This cross member stands between two side plates 80 mm apart in a helicopter's frame and carries up to two standard servos side by side, with 40 x 20 mm cases upright, 32 mm between centres, and lug screws on a 48 x 10 mm pattern. From the midpoint between the cases, the side plates have M3 clearance holes 22 mm up and down and a 3 mm dowel hole 27.5 mm up; decks lie against it 32 mm above and below, with M3 screws 27 mm to either side; and a guide takes two M3 screws on the centreline, 14 and 26 mm up. A stalled servo puts 250 N on its link, parallel to the member and 21 mm in front of its face, and 40 members are needed a year.

Screws come into this member from the front, both sides, top and bottom, so it needs thickness at every edge. Folded sheet has none to tap. It is milled from 6 mm 6061 plate, which leaves 1.5 mm beside each M3 edge thread.

Two windows, 20.5 x 40.5 mm, pass the servo cases with 0.25 mm all round and leave an 11.5 mm web between them for the guide's screws. A 4.5 mm notch at the top of each window lets the servo's lead through with its case. The stalled link tips the servo with 250 N × 21 mm = 5.3 N m, or 109 N on each pair of lug screws, which thread straight into the plate.

A reamed hole in each end takes a dowel that sets the height; the screws only clamp. Between the side screws the ends are cut back by 9 mm to save mass.

CAD program (CadQuery, mm):

```python
"""Servo bulkhead."""

from math import radians, tan
import cadquery as cq

PITCH = {3: 0.5, 4: 0.7, 5: 0.8, 6: 1.0}
THREAD = {3: 7, 4: 9.5}  # depth of blind threads
DOWEL_FIT, DOWEL_DEPTH = 0.02, 6  # a dowel is that much tight in its member and loose in the plates
SIDES = (1, -1)
GAP = 80
INNER = GAP / 2
TIE_X = 27
SERVO_CASE = (40, 20, 26.5, 10)
SERVO_HOLES = (48, 10)
SERVO_OFFSET = 10
SERVO_Z = 468
HORN = 16
BULKHEAD_T = 6
BULKHEAD_H = 64
BULKHEAD_HOLES = 44
BULKHEAD_PIN = 27.5
LEAD_NOTCH = 4.5
GUIDE_HOLES = (472, 484)


def mirrored(half):
    """The corners of a whole outline from those on the +x side."""
    return half + [(-x, y) for x, y in half[::-1] if x]


def turned(corners, point, way):
    """A round piece of half section (r, z), its z axis pointing that way from the point."""
    piece = cq.Workplane("XZ").polyline(corners).close().revolve(360, (0, 0, 0), (0, 1, 0))
    return piece.val().moved(cq.Plane(origin=point, normal=way).location)


def tapped(point, way, size, depth=None):
    """A blind thread, with the tap drill two pitches deeper."""
    depth, r = depth or THREAD[size], (size - PITCH[size]) / 2
    floor = depth + 2 * PITCH[size]
    return turned([(0, 0), (size / 2, 0), (size / 2, depth), (r, depth), (r, floor), (0, floor + r / tan(radians(59)))], point, way)


def dowel_seat(point, way, d):
    """A reamed blind hole, with its drill a little deeper."""
    r, drill, floor = (d - DOWEL_FIT) / 2, d / 2 - 0.1, DOWEL_DEPTH + 1
    return turned([(0, 0), (r, 0), (r, DOWEL_DEPTH), (drill, DOWEL_DEPTH), (drill, floor), (0, floor + drill / tan(radians(59)))], point, way)


SERVO_MID = SERVO_Z - SERVO_OFFSET


def corners_of(size):
    return [(i * size[0] / 2, k * size[1] / 2) for i in SIDES for k in SIDES]


part = (
    cq.Workplane("XY")
    .polyline(mirrored([(INNER, -BULKHEAD_H / 2), (INNER, -16), (31, -16), (31, 16), (INNER, 16), (INNER, BULKHEAD_H / 2)]))
    .close()
    .extrude(BULKHEAD_T)
    .edges("|Z")
    .edges(cq.selectors.BoxSelector((-32, -17, -1), (32, 17, BULKHEAD_T + 1)))
    .fillet(4)
)

window = (
    cq.Workplane("XY")
    .rect(SERVO_CASE[1] + 0.5, SERVO_CASE[0] + 0.5)
    .extrude(BULKHEAD_T)
    .edges("|Z")
    .fillet(2.2)
)
lead = (
    cq.Workplane("XY")
    .center(0, SERVO_CASE[0] / 2)
    .slot2D(2 * LEAD_NOTCH, LEAD_NOTCH, 90)
    .extrude(BULKHEAD_T)
)  # the servo's lead passes here
screws = (
    cq.Workplane("XY")
    .pushPoints(corners_of((SERVO_HOLES[1], SERVO_HOLES[0])))
    .circle(1.5)
    .extrude(BULKHEAD_T)
)
for s in SIDES:
    for tool in (window, lead, screws):
        part = part.cut(tool.translate((s * HORN, 0, 0)))

guides = (
    cq.Workplane("XY")
    .pushPoints([(0, z - SERVO_MID) for z in GUIDE_HOLES])
    .circle(1.5)
    .extrude(BULKHEAD_T)
)
part = part.cut(guides)

for x, y in corners_of((GAP, BULKHEAD_HOLES)):
    part = part.cut(tapped((x, y, BULKHEAD_T / 2), (-x, 0, 0), 3))
for x, y in corners_of((2 * TIE_X, BULKHEAD_H)):
    part = part.cut(tapped((x, y, BULKHEAD_T / 2), (0, -y, 0), 3))
for s in SIDES:
    part = part.cut(dowel_seat((s * INNER, BULKHEAD_PIN, BULKHEAD_T / 2), (-s, 0, 0), 3))

result = part
```
